- Housing of an underwater lamp for 300 m, in salt water.
- Datum: front face, on the lamp's axis; depths run back.
- Window: 61.8 mm across, 16.9 thick, with an O-ring round its edge; it needs a 49 mm opening behind it. A ring nut, M70 × 1.5, 78 outside and 14 deep, keeps it in.
- LED board: 48 mm, about 13 W, on a 0.3 mm pad, its back at 27 mm; two M3 screws 17 apart. A two-core lead comes to its middle.
- Cable entry M10 × 1 and a zinc anode with an M4 stud go on the back.
- The lamp swings 60° on an M8 bolt that also clamps it. The bolt crosses the axis at 38 mm, against a flat post 32 mm from the axis. The post's end is 13 mm from the bolt at both limits.
- 80 a year.

Heat and fastenings both ask for metal behind the LEDs, so I bore only the front of a 72 mm aluminium bar, 60 long. The solid back is 33 mm thick. It spreads the 13 W into the water and holds the cable entry, anode and clamp threads. A 5 mm hole on the axis brings the lead through.

The front steps from a 62 mm window seat, 17 deep, to the 49 mm port. Outside is the M70 thread. The ring nut is threaded to its rear edge, 14 mm back, so the thread's relief, 67.8 mm across, runs from 10 mm right to the shoulder at 15 mm, and the nut goes home with 1 mm to spare. A relief that ended at 12.5 mm would leave a plain 70 mm land: the nut would stop 1.5 mm short, and the window could shift 1.6 mm. The thinnest wall is 2.9 mm, at the thread's relief, where pressure gives 3.0 × 67.8 / 5.8 = 35 MPa.

A flat milled 32 mm from the axis lies against the post, with an M8 thread 15 deep. The flat ends in a step 13.05 mm ahead of the bolt, which meets the post's end at both limits, so no separate stop is needed. Hard anodising protects it, with the threads and the flat masked: the zinc anode works only through bare metal.

The model, in CadQuery:

```python
"""Lamp body."""

import math
import cadquery as cq

PITCH = {3: 0.5, 4: 0.7, 5: 0.8, 6: 1, 8: 1.25, 10: 1.5, 12: 1.75}  # ISO coarse threads


def circle_of(diameter, count, start=0):
    turns = [math.radians(start + k * 360 / count) for k in range(count)]
    return [(diameter / 2 * math.cos(t), diameter / 2 * math.sin(t)) for t in turns]


BUTTON_AT = circle_of(38, 1, 300)[0]
PENETRATOR_D = 10
PENETRATOR_PITCH = 1
WINDOW_D, WINDOW_T, PORT_D = 62, 17, 49  # cast acrylic, which bears 8 MPa at 300 m
BEZEL_THREAD = 70
BEZEL_DEEP = 14
LAMP_L = 60
LAMP_D = 72
LED_FLOOR = -27
LAMP_POST_Z = -38
LAMP_FLAT = 32
LAMP_TONGUE = 13
LAMP_STOP_Z = LAMP_POST_Z + LAMP_TONGUE + 0.05  # the step at the front of the lamp's flat meets the post's tongue at both ends of the swing
NOSE_RELIEF = (BEZEL_THREAD - 2.2, -BEZEL_DEEP - 1, -10)  # right to the shoulder, as the ring nut is threaded to its rear edge
PAD_T = 0.3
LAMP_FLOOR = LED_FLOOR - PAD_T
LED_SCREWS = circle_of(17, 2)
LEAD_HOLE = 5

root, shoulder, relief_end = NOSE_RELIEF
profile = [
    # outside, from the rear to the nose
    (0, -LAMP_L),
    (LAMP_D / 2 - 3, -LAMP_L),
    (LAMP_D / 2, -LAMP_L + 3),
    (LAMP_D / 2, shoulder - 0.5),
    (LAMP_D / 2 - 0.5, shoulder),
    (root / 2, shoulder),
    (root / 2, relief_end),
    (BEZEL_THREAD / 2, relief_end),
    (BEZEL_THREAD / 2, -1),
    (BEZEL_THREAD / 2 - 1, 0),
    # window seat and LED room
    (WINDOW_D / 2 + 0.8, 0),
    (WINDOW_D / 2, -0.8),
    (WINDOW_D / 2, -WINDOW_T),
    (PORT_D / 2 + 0.3, -WINDOW_T),
    (PORT_D / 2, -WINDOW_T - 0.3),
    (PORT_D / 2, LAMP_FLOOR),
    (0, LAMP_FLOOR),
]
body = cq.Workplane("XZ").polyline(profile).close().revolve(360, (0, 0, 0), (0, 1, 0))

# seat for the post
seat = (
    cq.Workplane("XY")
    .box(LAMP_D, LAMP_D, LAMP_L, centered=(True, False, False))
    .translate((0, LAMP_FLAT, LAMP_STOP_Z - LAMP_L))
)
body = body.cut(seat)

# penetrator and button screw, from the rear
rear = cq.Workplane(cq.Plane(origin=(0, 0, -LAMP_L), xDir=(1, 0, 0), normal=(0, 0, -1)))
body = (
    body.copyWorkplane(rear)
    .pushPoints([(0, 0)])
    .cboreHole(PENETRATOR_D - PENETRATOR_PITCH, PENETRATOR_D, 12, 15)
    .copyWorkplane(rear)
    .pushPoints([BUTTON_AT])
    .cboreHole(4 - PITCH[4], 4, 7, 9)
)

# post screw, from the flat
body = (
    body.copyWorkplane(cq.Workplane("ZX", origin=(0, LAMP_FLAT, LAMP_POST_Z)))
    .pushPoints([(0, 0)])
    .cboreHole(8 - PITCH[8], 8, 15, 19)
)

# lead hole and LED screws, from the LED floor
floor = cq.Workplane("XY", origin=(0, 0, LAMP_FLOOR))
body = (
    body.copyWorkplane(floor)
    .pushPoints([(0, 0)])
    .hole(LEAD_HOLE, LAMP_L + LAMP_FLOOR - 12)
    .copyWorkplane(floor)
    .pushPoints(LED_SCREWS)
    .cboreHole(3 - PITCH[3], 3, 7, 9)
)

result = body
```
